A portable machine is lifted by a plastic bridge handle on its sheet steel roof. The roof is only 1.5 mm thick, and at the front handle screw it has no support nearby. Stop that screw from pulling the sheet out of shape.

From the screw's axis, the underside of the roof is flat for 83 mm to each side. A switch body comes within 13.5 mm in front. The handle has an M6 thread 14 mm deep. Assume that the whole lift, 200 N, may hang on this one screw. Dry indoor use, 300 a year.

A washer would load only a small ring of thin sheet. A bar across the roof carries the pull out toward the stiffer folded edges, so I use nearly the whole flat width: 160 mm of the 166.

It is 20 x 8 bright flat bar in mild steel, sawn to length, with one 6.6 mm hole in the middle, then blackened. At 20 mm wide it stays 3.5 mm clear of the switch.

In the worst case the bar bears only at its ends. The moment is 200 N x 160 / 4 = 8,000 N mm. At the hole the section is 13.4 x 8² / 6 = 143 mm³, so the stress is 56 MPa against a yield of 235. An M6 x 20 screw through bar and roof still reaches 10.5 mm into the handle.

CAD program (FreeCAD, mm):

```python
"""Handle bar."""

import FreeCAD as App
import Part
from FreeCAD import Vector

CLEAR = {3: 3.4, 4: 4.5, 5: 5.5, 6: 6.6, 8: 9}
HANDLE_BAR = (160, 20, 8)  # it spreads the handle's pull

length, width, height = HANDLE_BAR
bar = Part.makeBox(length, width, height, Vector(-length / 2, -width / 2, -height / 2))
bore = Part.makeCylinder(CLEAR[6] / 2, height + 2, Vector(0, 0, -height / 2 - 1))

result = bar.cut(bore)
Part.show(result)
```
